The filler of a 10 L crop sprayer tank must stay tight when the drone tilts and the liquid sloshes. Design the seal between its neck and screw cap.

The neck's flat end has a 44 mm mouth. A strainer hangs in it by a flange of 47.6 mm, flush with that end. Outside the strainer's 48 mm recess, the neck's flat land reaches to 53.8 mm. The cap has a flat floor and, above its thread, a clear bore of 58.6 mm, 4 mm deep. The seal should stay in the cap when it is unscrewed.

A valve limits the pressure inside to about 15 mbar. The cap is opened by hand many times a day, and the liquid may be any common crop protection product, some with solvents. 300 a year.

The chemicals settle the material: FKM rubber stands many solvents and oils that would swell cheaper rubbers. A flat ring is all that two flat faces need, so I cut it from 2 mm sheet on a knife cutter, with no mould. It must not be cut by laser: burnt FKM gives off hydrogen fluoride, which is toxic and eats into the machine.

Its outside is 58.8 mm for a bore of 58.6, so it holds itself in the cap and doesn't fall out in the field. The hole is 44 mm, the same as the mouth. The ring therefore covers the strainer's flange and keeps it from rattling, while the sealing is done on the neck's own land, 2.9 mm wide all round.

At 2 mm it could be squeezed by 0.3 mm, or 15%, but not by hand. FKM of 75 Shore A has a modulus of about 7 MPa, and the neck and the strainer's flange press on 750 mm² of it, so that would take 800 N or more. With a friction of 0.2 in the thread and under the ring, that is 9 N m at the cap. A hand's 4 N m gives about 360 N, which is 0.5 MPa on the rubber and a squeeze of about 0.1 mm. That is still ample for 15 mbar, or 0.0015 MPa, and evens out small flaws in the plastic faces.

CAD program (FreeCAD, mm):

```python
"""Filler gasket."""

import FreeCAD as App
import Part
from FreeCAD import Vector

FILLER_D = 58
FILLER_MOUTH = 44
GASKET_T = 2


def gasket(outside, inside):
    ring = Part.makeCylinder(outside / 2, GASKET_T)
    return ring.cut(Part.makeCylinder(inside / 2, GASKET_T))


def make_filler_gasket():
    return gasket(FILLER_D + 0.8, FILLER_MOUTH)


result = make_filler_gasket()
Part.show(result)
```
